A toy astronaut needs a dark, glossy face that lights up from within. It stands on a flat upright wall, 1.8 mm thick. Take the wall's front and the centre of the oval ring on it as datum.

The ring is 101.0 mm wide and 96.4 mm high inside and stands 3 mm proud. The wall has three 2.9 mm holes on a 40 mm radius, one at the top and the others 120 degrees apart, for 2.6 × 8 mm thread-forming screws from behind. A 5 mm LED shines through the wall at the centre.

No fastener may show from the front, and the face may stand out 40 mm at most. Children from three years up will drop the toy on it and lean on it, so it must not break into sharp pieces. 50,000 a year.

Light has to pass and nothing may splinter, which points to polycarbonate. A smoked grade looks dark until the lamp is on. The one chosen also has an additive that scatters light, because through a clear grade the lamp would show up the screws' tips in their open pilots. Tint and additive are to be matched on 3 mm samples in front of the lamp, so that it shines through and the tips stay hidden. It is moulded in a polished cavity and gated on the rim, which the ring hides.

The dome is part of a flattened ball, 53.4 mm in radius and 51 mm in half height, centred 18 mm behind the wall. It stands out 35.4 mm, and its edge measures 100.5 by 96.0 mm, which leaves about 0.2 mm inside the ring. The wall is an even 3.0 mm.

Three 5.2 mm bosses run back from the inside of the dome to the wall, so all screws enter from behind. Where they meet the dome, their own walls are up to 1.8 mm thick. The usual limit is 0.6 times the dome's wall: a dome of 1.6 mm would allow only 1.0 mm, and the bosses would leave sink marks on the glossy front. At 3.0 mm it allows 1.8 mm. For that the face weighs about 39 g instead of 22 g. Each screw has 6.2 mm in the plastic. The pilots are 2.3 mm for a 2.6 mm thread, because polycarbonate cracks in time under a tight screw's hoop stress. Drops are to be tested, and the first mouldings checked for sink marks, because the dome slopes where the bosses meet it.

The part in build123d (millimetres):

```python
"""Visor. The origin lies 18 behind the wall's front and 1.5 below the ring's centre; the face looks to -y, and z is up."""

import math
from build123d import *

VISOR_WALL = 3.0  # a thinner dome would show sink marks over the bosses
RIB_DRAFT = 0.6
PILOT_D = 2.1
VISOR_PILOT_D = 2.3  # wider than in ABS, because PC cracks under a lasting hoop stress
BOSS_D = 5.2
VISOR_Z = 1.5  # the ring's centre, above the origin
VISOR_R, VISOR_RZ, VISOR_Y = 53.4, 51.0, -18.0  # the dome's half width and half height, and the wall that it stands on
VISOR_SCREWS = [(40 * math.cos(math.radians(a)), VISOR_Z + 40 * math.sin(math.radians(a))) for a in (90, 210, 330)]


def lean(degrees):
    return math.tan(math.radians(degrees))


def facing(at, way):
    """The plane through a point whose z is the given way."""
    return Plane(at, x_dir=(0, 1, 0) if abs(way[0]) == 1 else (1, 0, 0), z_dir=way)


def turned(profile, plane=Plane.XY):
    """A profile of (radius, height), revolved about the plane's z."""
    section = Face(Wire.make_polygon([(r, 0, z) for r, z in profile]))
    return plane * Solid.revolve(section, 360, Axis.Z)


def beyond(at, way):
    """All that lies past a plane."""
    return facing(at, way) * Solid.make_box(600, 600, 400, Plane((-300, -300, 0)))


def boss(joint, length=30.0, pilot_d=PILOT_D):
    """A screw boss with its pilot hole. A joint is a plane on the boss's tip, with z toward the screw's head."""
    r, pilot = BOSS_D / 2, pilot_d / 2
    return turned([(pilot + 0.3, 0), (r - 0.3, 0), (r, -0.3), (r + length * lean(RIB_DRAFT), -length), (pilot - length * lean(RIB_DRAFT), -length), (pilot, -0.3)], joint)


BACK = (0, 1, 0)
VISOR_JOINTS = [facing((x, VISOR_Y, z), BACK) for x, z in VISOR_SCREWS]


def visor_body(wall=0.0):
    with BuildPart() as body:
        with BuildSketch(Plane.XZ):
            with Locations((0, VISOR_Z)):
                Ellipse(VISOR_R - wall, VISOR_RZ - wall)
            split(bisect_by=Plane.YZ)
        revolve(axis=Axis.Z)
        add(beyond((0, VISOR_Y + 0.5 * bool(wall), 0), BACK), mode=Mode.SUBTRACT)
    return body.part


with BuildPart() as room:
    add(visor_body(VISOR_WALL))
    add([boss(joint, pilot_d=VISOR_PILOT_D) for joint in VISOR_JOINTS], mode=Mode.SUBTRACT)
with BuildPart() as visor:
    add(visor_body())
    add(room.part, mode=Mode.SUBTRACT)

result = visor.part
```
